Four guide posts join each suction pad to its carrier and let it float. A lifter has 24, so we need 3,600 a year.

Heights are from the pad's aluminium plate, on which the post stands. The carrier is a 6 mm plate with 13 mm holes. Springs hold its far face at 30 mm, against an 18 mm washer on the post's end, and it can move 12 mm toward the pad.

An M8 screw runs through washer and post into the pad's plate and is tightened to 8 kN. The spring's small end, 13 mm inside and 16 mm outside, rests round the post's base.

With the panel upright, the pad's share of 520 N acts sideways on the posts. In the worst case one post takes it all. Expect rain and grit.

Left alone, the M8 screw would have to take the bending on its thread, whose core is only 6.5 mm: 520 N × 27 mm makes over 500 MPa. So a stiff post surrounds it.

The post is 12 mm in diameter, which leaves the carrier's 13 mm hole some play for the pad to rock, with an 8.2 mm bore for the screw. The load acts 24.5 mm above the foot: 520 × 24.5 / 133 mm³ = 96 MPa of bending. The screw's 8 kN on the post's section of 60 mm² adds 133 MPa of compression. Together they make 229 MPa on the pressed side, which C45 bears: it yields at about 300.

A foot 22 mm across and 2.5 mm thick spreads the 8 kN on the soft aluminium. The pressure is 24 MPa, against 133 under the bare post. The foot also seats the spring. A 0.4 mm radius eases the corner above it.

The length of 30 mm sets the carrier's rest position. The post is turned from bar, faced on its foot so that it stands square, and zinc-plated against rain.

The part in OpenSCAD (millimetres):

```openscad
// Float post.

$fn = 96;

FLOAT_L = 30;
FLOAT_POST = 12;
FLOAT_BORE = 8.2;
FLOAT_FOOT = 22;
FLOAT_FOOT_T = 2.5;
FLOAT_FILLET = 0.4;
FLOAT_CHAMFER = 0.2;

// Concave quarter arc from the top of the foot up to the post.
function foot_fillet(r) = [
    for (i = [0 : 12])
        let (a = 270 - 90 * i / 12)
        [FLOAT_POST / 2 + r + r * cos(a), FLOAT_FOOT_T + r + r * sin(a)]
];

FLOAT_PROFILE = concat(
    [
        [FLOAT_BORE / 2, 0],
        [FLOAT_FOOT / 2, 0],
        [FLOAT_FOOT / 2, FLOAT_FOOT_T]
    ],
    foot_fillet(FLOAT_FILLET),
    [
        [FLOAT_POST / 2, FLOAT_L - FLOAT_CHAMFER],
        [FLOAT_POST / 2 - FLOAT_CHAMFER, FLOAT_L],
        [FLOAT_BORE / 2, FLOAT_L]
    ]
);

rotate_extrude()
    polygon(FLOAT_PROFILE);
```
